The fixed microphone frame needs a base that suits two places. On display it lies loose on the rim of an upright pipe, 114.3 mm outside and 102.3 mm bore, on a level floor. In use it is screwed to a robot's deck.

Datum: the centre of the part, with y pointing to the rear.
- Frame above: four 1/4 in bolts at x ±25.5, y ±19 mm, each in a 26.5 mm soft bushing that bears on this part. Nuts and 15.9 mm washers hang below. The frame's block spans y ±36.5 mm at these bolts, 3 mm above this part.
- Robot deck, M4 screws: at x ±51.5 mm, four in each row at 19 mm pitch, centred on y = 0; and at x ±25.5, y ±38 mm.

With this part the frame weighs about 0.6 kg, centred some 30 mm forward, or 36 mm with all its boards fitted. Indoor air only. One a year.

A flat plate serves both places, so there is nothing to bend: 1.5 mm galvanised sheet, laser cut, with its zinc as the finish.

It measures 127 × 89 mm. The front edge is then 44.5 mm forward, beyond the frame's centre of mass at 36 mm, so the loaded frame doesn't tip off the pipe. In length it reaches past the rim on both sides, so two arcs of the rim carry it. The nuts hang inside the bore; on the deck the plate needs spacers to clear them.

The weight bends it by 0.7 × 9.81 × 36 = 250 N mm. Over a modulus of 127 × 1.5²/6 = 48 mm³ that is 5 MPa, so 1.5 mm is plenty.

The bolt holes are 6.8 mm. The twelve deck holes are 4.5 mm, which gives the M4 screws half a millimetre of freedom. The frame's block overhangs the heads at y ±38 mm, so those four screws need button heads, 2.2 mm high; a cap head's 4 mm would foul the block. Their 7.6 mm heads lie 2.3 mm under the block, so they must be put in the plate before the frame is bolted on. A ball-ended key, leaned outward, reaches them past its edge. They can rise only 0.8 mm, so on the deck they are driven in by turns, one turn each at a time. The outermost holes still have 4.2 mm of sheet outside them.

The part in FreeCAD (millimetres):

```python
"""T plate."""

import FreeCAD as App
import Part
from FreeCAD import Vector

BOLT_HOLE = 6.8
LUG_CORNER = 1
TEE_BOLTS, TEE_PLATE, TEE_PLATE_T, TEE_PLATE_HOLE = (51, 38), (127, 89), 1.5, 4.5
TEE_SIDE_HOLES, TEE_END_HOLES = (103, 19), (51, 76)


def grid_of(size):
    return [(i * size[0] / 2, j * size[1] / 2) for i in (-1, 1) for j in (-1, 1)]


def tee_plate_holes():
    dx, dy = TEE_SIDE_HOLES
    side_holes = [(i * dx / 2, j * dy / 2) for i in (-1, 1) for j in (-3, -1, 1, 3)]
    return side_holes + grid_of(TEE_END_HOLES)


def hole(x, y, diameter):
    return Part.makeCylinder(diameter / 2, TEE_PLATE_T + 2, Vector(x, y, -1))


plate = Part.makeBox(*TEE_PLATE, TEE_PLATE_T, Vector(-TEE_PLATE[0] / 2, -TEE_PLATE[1] / 2, 0))
corners = [e for e in plate.Edges if abs(e.CenterOfMass.z - TEE_PLATE_T / 2) < 1e-6]
plate = plate.makeFillet(LUG_CORNER, corners)

holes = [hole(x, y, BOLT_HOLE) for x, y in grid_of(TEE_BOLTS)]
holes += [hole(x, y, TEE_PLATE_HOLE) for x, y in tee_plate_holes()]
plate = plate.cut(holes)

result = plate
Part.show(result)
```
